A robotic mower charges through two of these, 20,000 a year, each touched by a sprung pin of its dock. The pin presses with 5 N and brings 3 A. An M4 brass screw stands out of the chassis's plastic nose wall, with a thin nut whose outer face is 3 mm from the wall. The pin arrives square to the wall, 25 mm to one side of that screw, and should be met about 12 mm from the wall. It may miss its mark by 10 mm sideways and 5 mm up or down. Two ribs on the wall, 14.4 mm apart and 4.6 mm high, run along the line from screw to pin. Rain and wet grass reach the place.

The job is a springy, conducting step from screw to pin. Phosphor bronze 1 mm thick conducts, springs and stands damp; nickel plating keeps the face clean. At 20,000 a year a progressive die pierces the strip, bends it twice and parts it.

The strip is 14 mm wide, so the wall's ribs keep it from turning as the screw is tightened. The foot has a 4.3 mm hole and is clamped between screw head and nut, metal on metal, so contact pressure doesn't depend on plastic.

The strip then rises, and its outer face lies 9 mm above the foot's underside, 12 mm from the wall. The flat runs from 12 to 38 mm beside the screw, which leaves 13 mm either side of the pin. With the pin at the far end, 34 mm from the screw head's edge, the stress is 5 × 34 / 2.33 = 73 MPa, low for this bronze. Both bends have 3 mm inside radius.

The part in CadQuery (millimetres):

```python
"""Charging contact. The origin is on the screw's axis at the foot's underside, 3 from the wall; X points to the pin's side, Z away from the wall."""

import cadquery as cq

CONTACT_WIDE = 14
CONTACT_THICK = 1

CONTACT_FOOT, CONTACT_RISE, CONTACT_PAD, CONTACT_BEND = (-7, 8), 8, 38, 3        # along the strip from its screw; the pad stands off the wall

t, (x0, x1) = CONTACT_THICK, CONTACT_FOOT
contact = (
    cq.Workplane("XZ")
    .moveTo(x0, 0)
    .lineTo(x1 - CONTACT_BEND, 0)
    .tangentArcPoint((x1 + t, t + CONTACT_BEND), relative=False)
    .lineTo(x1 + t, CONTACT_RISE - CONTACT_BEND)
    .tangentArcPoint((x1 + t + CONTACT_BEND, CONTACT_RISE), relative=False)
    .lineTo(CONTACT_PAD, CONTACT_RISE)
    .lineTo(CONTACT_PAD, CONTACT_RISE + t)
    .lineTo(x1 + t + CONTACT_BEND, CONTACT_RISE + t)
    .tangentArcPoint((x1, CONTACT_RISE - CONTACT_BEND), relative=False)
    .lineTo(x1, t + CONTACT_BEND)
    .tangentArcPoint((x1 - CONTACT_BEND, t), relative=False)
    .lineTo(x0, t)
    .close()
    .extrude(CONTACT_WIDE / 2, both=True)
    .faces("<Z")
    .workplane(origin=(0, 0, 0))
    .hole(2 * 2.15, t)
)

result = contact
```
